At each upper corner of a machine frame, a post and two rails meet at right angles. This part ties them together from above and carries a corner of the roof. Positions are from the post's axis, along either rail.

- Post: 80 mm square, corners rounded 10 mm, hollow in the middle, with four M6 threads at ±31 mm.
- Rails: 45 mm wide, tops level with the post's. They begin at 40 mm, and their centre lines run 14 mm outward of the post's axis. Their slots take double M6 nuts with 22 mm between threads.
- Roof: rests on a spacer 20 mm across over the post's axis, held by an M6 screw through it. Its skirt hangs 0.5 mm outside the post's outer faces.
- Load: 400 N sideways at the frame's top, shared by four posts held 715 mm lower: 100 × 715/2 = 36 N·m per corner.
- One design for all four corners; 120 a year.

Since post and rails end level, one flat plate can hold all three. It is laser-cut from 8 mm aluminium 6061, then drilled, countersunk and tapped. It is the same either side of its diagonal, so one design fits every corner.

Four M6 screws go into the post and two into each rail, at 54 and 76 mm. Two screws in line keep a rail from swivelling. All eight are countersunk, as the cones centre the plate and take out the play of the holes. A ninth hole, in the middle, is threaded M6 for the roof's screw, whose end runs free in the hollow post.

The legs reach 90 mm, just past the outer screws. A slanting edge joins them and leaves a broad web across the corner. At a rail's first screw 84.5 mm of width remains, or 71 mm beside the countersink: 36,000/(71 × 8²/6) = 48 MPa, far below the alloy's yield of about 240 MPa.

The outer edges follow the post, with its 10 mm corner, and so clear the roof's skirt.

The part in CadQuery (millimetres):

```python
"""Corner plate."""

import cadquery as cq

SIDES = (-1, 1)
CLEAR = {3: 3.4, 4: 4.5, 5: 5.5, 6: 6.6, 8: 9}
SHEET = 1.5  # thickness of the frame's panels, which lie against the rails' outer faces
CORNER_PLATE = 8
TOP_CORNER_LEG = 90
CORNER_NUT = 65
POST, POST_R = 80, 10
POST_PORTS = 62
RAIL = 45
TWIN_NUT = 22  # between the threads of a twin nut
PANEL_SET = 2


POST_SCREWS = [(s * POST_PORTS / 2, t * POST_PORTS / 2) for s in SIDES for t in SIDES]


def corner_screws(inset):
    """Where a corner plate is screwed to its two rails, from the post's axis."""
    line = (RAIL - POST) / 2 + inset
    along = [CORNER_NUT + s * TWIN_NUT / 2 for s in SIDES]
    return [(x, line) for x in along] + [(line, y) for y in along]


def corner_plate(leg, inset, thick):
    a, b = -POST / 2, RAIL - POST / 2 + inset
    return (
        cq.Workplane("XY")
        .polyline([(a, a), (leg, a), (leg, b), (b, leg), (a, leg)])
        .close()
        .extrude(thick)
        .edges("|Z")
        .fillet(POST_R)
    )


result = (
    corner_plate(TOP_CORNER_LEG, PANEL_SET + SHEET, CORNER_PLATE)
    .faces(">Z")
    .workplane(origin=(0, 0, 0))
    .pushPoints(POST_SCREWS + corner_screws(PANEL_SET + SHEET))
    .cskHole(CLEAR[6], 2.24 * 6, 90)
    .faces(">Z")
    .workplane(origin=(0, 0, 0))
    .hole(6)
)
```
